We need a cover that keeps water off a servo motor's encoder and holds its cable receptacle. Sizes in mm, from the seat on the rear shield, z to the rear.
- Shield: seat 81 across; hub 55.4 across, up to z 9.5; O-ring from 57 to 60 across in the seat; four M3 screws on a 71 circle at 45°.
- Inside: encoder 45 across, up to z 23; its plug and wires up to z 32.
- Receptacle, facing up: flange 21.6 square on a face 47 above the axis, centred at z 27.25; barrel 14 across; four 2.5 mm thread-forming screws 16.5 apart, reaching 6 deep. Seven wires pass to the encoder.
- IP67, air inside at 100 °C.
- 10,000 a year.

At 10,000 a year a mould pays, and glass-filled PBT keeps its shape at 100 °C. The cup's bore tapers from 56.2 to 55 mm, which clears the shield's hub and lets the core draw. Its wall is about 2.5 mm, and its rim is a flat land from 56.2 to 61.4 mm that covers the whole O-ring.

The screws need a skirt outside this land. Solid, it would be 9.5 mm thick and sink, so it is hollowed from below to a 2.5 mm wall. Eight ribs of 1.6 mm cross the hollow, and every second one carries a screw's boss.

The receptacle stands on a square tower, 23 mm wide, with a 15.8 mm bore for barrel and wires. Its four screw holes are 19 mm deep, far more than the screws need, because they also core out the tower's thick corners. They are blind, so no water gets in along a thread.

The model, in CadQuery:

```python
"""Encoder cap."""

import math
import cadquery as cq

HOUSING_L = 137
SHIELD_T = 8
SHIELD_BOSS_H = 2.5
CAP_AT = HOUSING_L + SHIELD_T + SHIELD_BOSS_H
CAP_L = 38.5
SKIRT_D = (80, 78.4)
SKIRT_H = 9.5
CUP_D = 61.4
CUP_DRAFT = 1.3
CAP_EDGE = 2
CAP_WALL = 2.5
CAP_BORE = (56.2, 55)
CUP_FILLET = 1  # inside
SKIRT_FILLET = 1.3  # inside, half the wall
CAP_RIB = 1.6  # at its root
CAP_RIB_ROOT = 0.5
CAP_BOSS_WALL = 1.6  # round each screw, at its root
CAP_SCREW_CIRCLE = 71
GATE_MARK = (3.2, 1.6, 0.3)  # dimple, nub, depth
TOWER_W = 23
TOWER_BLEND = 0.8
TOWER_L = 22.5
TOWER_TOP = 47
TOWER_BORE = 15.8
TOWER_PILOT = (2, 19)  # blind cored holes for the thread-forming screws
TOWER_AT = CAP_AT + CAP_L - TOWER_L / 2
MOULD_DRAFT = 1
SIGNAL = dict(holes=16.5)
M3_CLEAR = 3.4


def slope(degrees):
    return math.tan(math.radians(degrees))


def outline(corners):
    """A sketch through corners (x, y) or (x, y, radius)."""
    points = [c[:2] for c in corners]
    sketch = cq.Sketch().polygon([*points, points[0]])
    for x, y, radius in [c for c in corners if len(c) == 3]:
        nearest = cq.selectors.NearestToPointSelector((x, y, 0))
        sketch = sketch.reset().vertices(nearest).fillet(radius)
    return sketch.reset()


def revolved(corners):
    return cq.Workplane("XZ").placeSketch(outline(corners)).revolve()


def keyhole(plane, radius, width, length, blend):
    """A circle with a bar from its centre along +y, blended where they meet."""
    x, y = width / 2, math.sqrt((radius + blend) ** 2 - (width / 2 + blend) ** 2)
    k = radius / (radius + blend)
    touch = (k * (x + blend), k * y)
    return (
        plane.moveTo(x, length)
        .lineTo(x, y)
        .tangentArcPoint(touch, relative=False)
        .threePointArc((0, -radius), (-touch[0], touch[1]))
        .tangentArcPoint((-x, y), relative=False)
        .lineTo(-x, length)
        .close()
    )


def cup_radius(z):
    return CUP_D / 2 - (z - SKIRT_H) * slope(CUP_DRAFT)


def cap_skin():
    front = CAP_L - TOWER_L
    # the tower's face and its drafted underside
    back = -SKIRT_D[0] / 2
    limits = (
        cq.Workplane("YZ")
        .polyline([
            (back, front - (TOWER_TOP - back) * slope(MOULD_DRAFT)),
            (TOWER_TOP, front),
            (TOWER_TOP, CAP_L + 5),
            (back, CAP_L + 5),
        ])
        .close()
        .extrude(CUP_D, both=True)
    )
    base = cq.Workplane("XY", origin=(0, 0, front - 1))
    skin = (
        keyhole(base, cup_radius(front - 1), TOWER_W, TOWER_TOP + 5, TOWER_BLEND)
        .extrude(TOWER_L + 1, taper=CUP_DRAFT)
        .intersect(limits)
        .faces(">Z")
        .edges("not >Y")
        .fillet(CAP_EDGE)
    )
    cup = [(0, 0), (SKIRT_D[0] / 2, 0), (SKIRT_D[1] / 2, SKIRT_H, 0.8), (CUP_D / 2, SKIRT_H, 0.6), (cup_radius(front), front), (0, front)]
    return skin.union(revolved(cup))


def skirt_ribs():
    """Eight ribs across the skirt's hollow; every second one carries a screw's boss."""
    root = SKIRT_H - CAP_WALL + CAP_RIB_ROOT
    ribs = (
        cq.Workplane("XY", origin=(0, 0, root))
        .polarArray(CAP_SCREW_CIRCLE / 2, 0, 360, 4)
        .rect(2 * SKIRT_H, CAP_RIB)
        .extrude(-SKIRT_H, taper=MOULD_DRAFT)
    )
    base = cq.Workplane("XY", origin=(0, -CAP_SCREW_CIRCLE / 2, root))
    boss = keyhole(
        base, M3_CLEAR / 2 + CAP_BOSS_WALL, CAP_RIB, SKIRT_H, CAP_RIB_ROOT + 0.1
    ).extrude(-SKIRT_H, taper=MOULD_DRAFT)
    for k in range(4):
        ribs = ribs.union(boss.rotate((0, 0, 0), (0, 0, 1), 45 + 90 * k))
    return ribs


def skirt_pockets():
    """They keep the skirt's wall even."""
    inner, outer, deep = CUP_D / 2, SKIRT_D[0] / 2 - CAP_WALL, SKIRT_H - CAP_WALL
    lean = deep * slope(MOULD_DRAFT)

    def at_rib_root(edge):
        centre = edge.Center()
        if centre.z < 1:
            return False
        if edge.geomType() == "CIRCLE" and edge.radius() > inner:
            return False  # runs round the skirt
        upright = edge.BoundingBox().zlen > deep / 2
        between_walls = inner + 0.5 < math.hypot(centre.x, centre.y) < outer - 0.5
        return not (upright and between_walls)

    return (
        revolved([(inner, 0), (outer, 0), (outer - lean, deep, SKIRT_FILLET), (inner + lean, deep, SKIRT_FILLET)])
        .cut(skirt_ribs())
        .edges()
        .filter(at_rib_root)
        .fillet(CAP_RIB_ROOT)
    )


# The encoder's room, the skirt's pockets and the screws' holes.
bore = revolved([(0, 0), (CAP_BORE[0] / 2, 0), (CAP_BORE[1] / 2, CAP_L - CAP_WALL, CUP_FILLET), (0, CAP_L - CAP_WALL)])
screw_hole = cq.Solid.makeCone(M3_CLEAR / 2 + 0.1, M3_CLEAR / 2, SKIRT_H)
screw_holes = (
    cq.Workplane("XY")
    .polarArray(CAP_SCREW_CIRCLE / 2, 45, 360, 4)
    .eachpoint(lambda loc: screw_hole.moved(loc), True)
)

# Way for the harness, and holes for the receptacle's screws.
tower_face = cq.Workplane("XZ", origin=(0, TOWER_TOP, TOWER_AT - CAP_AT))
deep = TOWER_TOP - CAP_BORE[1] / 2 + 2.5
harness_way = cq.Workplane(
    obj=cq.Solid.makeCone(
        TOWER_BORE / 2,
        TOWER_BORE / 2 - deep * slope(MOULD_DRAFT),
        deep,
        pnt=cq.Vector(0, TOWER_TOP, TOWER_AT - CAP_AT),
        dir=cq.Vector(0, -1, 0),
    )
)
pilot = cq.Solid.makeCone(TOWER_PILOT[0] / 2 + 0.05, TOWER_PILOT[0] / 2 - 0.12, TOWER_PILOT[1])
pilots = tower_face.rarray(SIGNAL["holes"], SIGNAL["holes"], 2, 2).eachpoint(
    lambda loc: pilot.moved(loc), True
)

gate_mark = (
    cq.Workplane("XY", origin=(0, 0, CAP_L))
    .circle(GATE_MARK[0] / 2)
    .circle(GATE_MARK[1] / 2)
    .extrude(-GATE_MARK[2])
)

result = (
    cap_skin()
    .cut(bore)
    .cut(skirt_pockets())
    .cut(screw_holes)
    .cut(harness_way)
    .cut(pilots)
    .cut(gate_mark)
)
```
